- Job: cover the belt drive and a loop of wires on the side of a robot's elbow.
- Datum: the flat wall it closes on, with the elbow axis at (0, 0), x forward and z up.
- The wall's edge wraps three circles: radius 41.3 at (0, 0), 36.3 at (0, 57) and 57.3 at (−69, 40).
- Four M4 threads: (−113.5, 65.5), (10.3, 85.2), (32, 33) and (−52, −19).
- Belt pulleys, 51 mm across, turn at (0, 0) and (−73.6, 42.5).
- Near the elbow axis the wire loop stands up to 58.5 mm off the wall.
- It moves with the arm among people and dust, carries no load, and must come off for belt changes.
- 1,000 needed a year.

The wire loop sets the depth. At 66 mm overall with a 4 mm wall, 62 mm remain inside, which clears the loop by 3.5 mm.

A deep closed shell like this is a simple sand casting in A356. It has 3° of draft, and its outer edge is rounded by 24 mm because people work beside it. Its outline follows the wall's three circles, about 0.4 mm inside the edge.

An outside flange for the screws would stick out past the wall. Screws through the full depth would be over 66 mm long. Instead, four grooves with 1.5° of draft run down the outside, and the heads sit 9 mm above the rim, where M4 × 16 screws are enough. The rim is faced flat for a liquid gasket; the holes, the screw seats and a notch are the only other machining.

The gasket glues the cover down, and a plain rim would let no tool lift it for a belt change. So the rim has a notch for a screwdriver in its outer edge, on the underside, midway between two screws: 12.5 mm long, 2.5 mm high and 2 mm deep. About 2 mm of the rim's 4 mm width stays there to seal.

CAD program (build123d, mm):

```python
"""Elbow cover. The wall that it closes on lies at y = -66, and the cover stands out from it toward -y; x and z are counted from the elbow axis."""

import math
from collections import namedtuple
from build123d import *

Thread = namedtuple("Thread", "pitch core clear head")
METRIC = {3: Thread(0.5, 2.5, 3.4, 5.5), 4: Thread(0.7, 3.3, 4.5, 7), 5: Thread(0.8, 4.2, 5.5, 8.5), 6: Thread(1, 5, 6.6, 10), 8: Thread(1.25, 6.8, 9, 13), 10: Thread(1.5, 8.5, 11, 16)}
METRIC[12] = Thread(1, 11, 12.4, 15)  # M12 x 1, a fine thread
METRIC[20] = Thread(1.5, 18.5, 20.5, 20)  # M20 x 1.5, a fine thread
DRAFT = 1.5
STOCK = 2.5  # on the machined faces of castings
LEAD_IN = 0.5


def polar(r, angle, centre=(0, 0)):
    return centre[0] + r * math.cos(math.radians(angle)), centre[1] + r * math.sin(math.radians(angle))


COVER_WALL = 4
FLUTE_FLOOR = 9  # under the screw heads of the deep covers
U_WEB = -66
U_BELT_ANGLE = 150
ELBOW_PAD_END = polar(80, U_BELT_ANGLE)
ELBOW_LOBE = (0, 57)  # gives the harness room to fan out
ELBOW_PAD = [(0, 0, 43), (*ELBOW_LOBE, 38), (*ELBOW_PAD_END, 59)]
ELBOW_FLUTES = [(polar(51, U_BELT_ANGLE, ELBOW_PAD_END), U_BELT_ANGLE), (polar(30, 70, ELBOW_LOBE), 70), ((32, 33), 5), ((-52, -19), 252)]
ELBOW_COVER_END = -132
PRY_NOTCH = [(*polar(42, angle), 3) for angle in (-65, -55)]  # a screwdriver lifts the cover off its gasket here
WAYS = {"+X": (1, 0, 0), "-X": (-1, 0, 0), "+Y": (0, 1, 0), "-Y": (0, -1, 0), "+Z": (0, 0, 1), "-Z": (0, 0, -1)}


def sign(up):
    return 1 if up[0] == "+" else -1


def spot(up, level, at=(0, 0)):
    a, b = at
    return Vector({"X": (level, a, b), "Y": (a, level, b), "Z": (a, b, level)}[up[-1]])


def seat(up, level, at=(0, 0), turn=0):
    """The place of a part that stands on a face; turn is the angle of its x axis among the face's coordinates."""
    return Location(Plane(spot(up, level, at), x_dir=spot(up, 0, polar(1, turn)), z_dir=WAYS[up]))


def tangents(outline, grow=0):
    """An outline is a band laid anticlockwise round circles (a, b, r); r < 0 is an inside corner. Gives each arc's start, middle and end."""
    normals = []
    for (a, b, r), (a2, b2, r2) in zip(outline, outline[1:] + outline[:1]):
        normals.append(math.degrees(math.atan2(b2 - b, a2 - a) - math.acos((r - r2) / math.hypot(a2 - a, b2 - b))))
    arcs = []
    for (a, b, r), start, end in zip(outline, normals[-1:] + normals, normals):
        sweep = (end - start) % 360 if r > 0 else -((start - end) % 360)
        arcs.append([polar(r + grow, start + sweep * share, (a, b)) for share in (0, 0.5, 1)])
    return arcs


def band(outline, up, level, grow=0):
    if len(outline) == 1:
        return Wire.make_circle(outline[0][2] + grow, Plane(seat(up, level, outline[0][:2], 200)))
    arcs = [[spot(up, level, p) for p in arc] for arc in tangents(outline, grow)]
    return Wire([edge for arc, after in zip(arcs, arcs[1:] + arcs[:1]) for edge in (Edge.make_three_point_arc(*arc), Edge.make_line(arc[2], after[0]))])


def prism(outline, axis, start, end, grow=0):
    return Solid.extrude(Face(band(outline, "+" + axis[-1], start, grow)), spot(axis, end - start))


def drafted(outline, axis, parting, *ends, grow=0, edge=0, draft=DRAFT):
    """A prism that narrows from the parting to one end or to two, with these ends' edges rounded."""
    levels = sorted([parting, *ends])
    solid = Solid.make_loft([band(outline, "+" + axis, v, grow - abs(v - parting) * math.tan(math.radians(draft))) for v in levels], ruled=True)
    rims = [e for e in solid.edges() if any(all(abs((e @ t).dot(spot(axis, 1)) - v) < 1e-4 for t in (0, 0.5)) for v in ends)]
    return solid.fillet(edge, rims) if edge else solid


def rod(d, axis, start, end, at=(0, 0)):
    return Solid.make_cylinder(d / 2, abs(end - start), Plane(seat("+" + axis[-1], min(start, end), at, 200)))


def turned(profile, place=Location()):
    """A solid of revolution about z from its corners (diameter, z)."""
    return Solid.revolve(Face(Wire.make_polygon([(d / 2, 0, z) for d, z in profile])), 360, Axis.Z).moved(place)


def cut(*solids):
    add(solids, mode=Mode.SUBTRACT)


def lightened(outline, by):
    return [(a, b, r - by) for a, b, r in outline]


Flat = namedtuple("Flat", "up level outline clear", defaults=[STOCK + 6])  # a face or pocket floor, free for `clear` above it
Bore = namedtuple("Bore", "up level at d depth lead", defaults=[LEAD_IN])
Drilled = namedtuple("Drilled", "up level points d depth")
Reamed = namedtuple("Reamed", "up level points d depth")
Tapped = namedtuple("Tapped", "up level points d depth")
Spotfaced = namedtuple("Spotfaced", "up level points d clear")  # counterbores: level is the seat of the head
REAM_STOCK, REAM_RUN_OUT, TAP_RUN_OUT = 0.2, 1, 2  # the last in pitches


def cutters(feature):
    up, level, out = feature.up, feature.level, sign(feature.up)
    if isinstance(feature, Flat):
        return [prism(feature.outline, up, level, level + out * feature.clear)]
    if isinstance(feature, Bore):
        d, lead = feature.d, feature.lead
        mouth = [(d, -lead), (d + 2 * lead, 0)] if lead else [(d, 0)]
        return [turned([(0, -feature.depth), (d, -feature.depth), *mouth, (0, 0)], seat(up, level, feature.at, 200))]
    if isinstance(feature, Spotfaced):
        return [rod(feature.d, up, level, level + out * feature.clear, at) for at in feature.points]
    d, depth = feature.d, feature.depth
    foot = [(0, -depth)]
    if isinstance(feature, (Tapped, Reamed)):
        core, more = (METRIC[d].core, TAP_RUN_OUT * METRIC[d].pitch) if isinstance(feature, Tapped) else (round(d - REAM_STOCK, 1), REAM_RUN_OUT)
        foot = [(0, -depth - more), (core, -depth - more), (core, -depth)]
    return [turned([*foot, (d, -depth), (d, 0), (0, 0)], seat(up, level, at, 200)) for at in feature.points]


def machine(features):
    for feature in features.values():
        cut(*cutters(feature))


def casting(skin, room, features):
    with BuildPart() as piece:
        add(skin)
        cut(*room.solids())
        machine(features)
    return piece.part


DeepCover = namedtuple("DeepCover", "outline rim end edge flutes notch", defaults=[None])
ELBOW_COVER = DeepCover(lightened(ELBOW_PAD, 2), U_WEB, ELBOW_COVER_END, 24, ELBOW_FLUTES, PRY_NOTCH)


def flutes(cover, wall):
    """The grooves that the screws are driven down."""
    floor = cover.rim - FLUTE_FLOOR - 1.5 + 20 * bool(wall)
    return [drafted([(*at, 5.5 + wall), (*polar(14, angle, at), 9 + wall)], "Y", floor, cover.end - 1, draft=-DRAFT) for at, angle in cover.flutes]


def deep_cover_skin(cover):
    with BuildPart() as skin:
        add(drafted(cover.outline, "Y", cover.rim + STOCK, cover.end, edge=cover.edge, draft=3))
        cut(*flutes(cover, 0))
    return skin.part


def deep_cover_room(cover):
    with BuildPart() as room:
        add(drafted(cover.outline, "Y", cover.rim + STOCK + 1, cover.end + COVER_WALL, grow=-COVER_WALL, edge=cover.edge - COVER_WALL, draft=3))
        cut(*flutes(cover, COVER_WALL - 0.5))
    return room.part


def deep_cover_cuts(cover):
    screws = [at for at, _ in cover.flutes]
    return {
        "rim": Flat("+Y", cover.rim, lightened(cover.outline, -5)),
        "screw holes": Drilled("+Y", cover.rim, screws, METRIC[4].clear, FLUTE_FLOOR + 2),
        "screw seats": Spotfaced("-Y", cover.rim - FLUTE_FLOOR, screws, 10, 3),
        **({"pry notch": Flat("+Y", cover.rim - 2.5, cover.notch)} if cover.notch else {}),
    }


cover = ELBOW_COVER

result = casting(deep_cover_skin(cover), deep_cover_room(cover), deep_cover_cuts(cover))
```
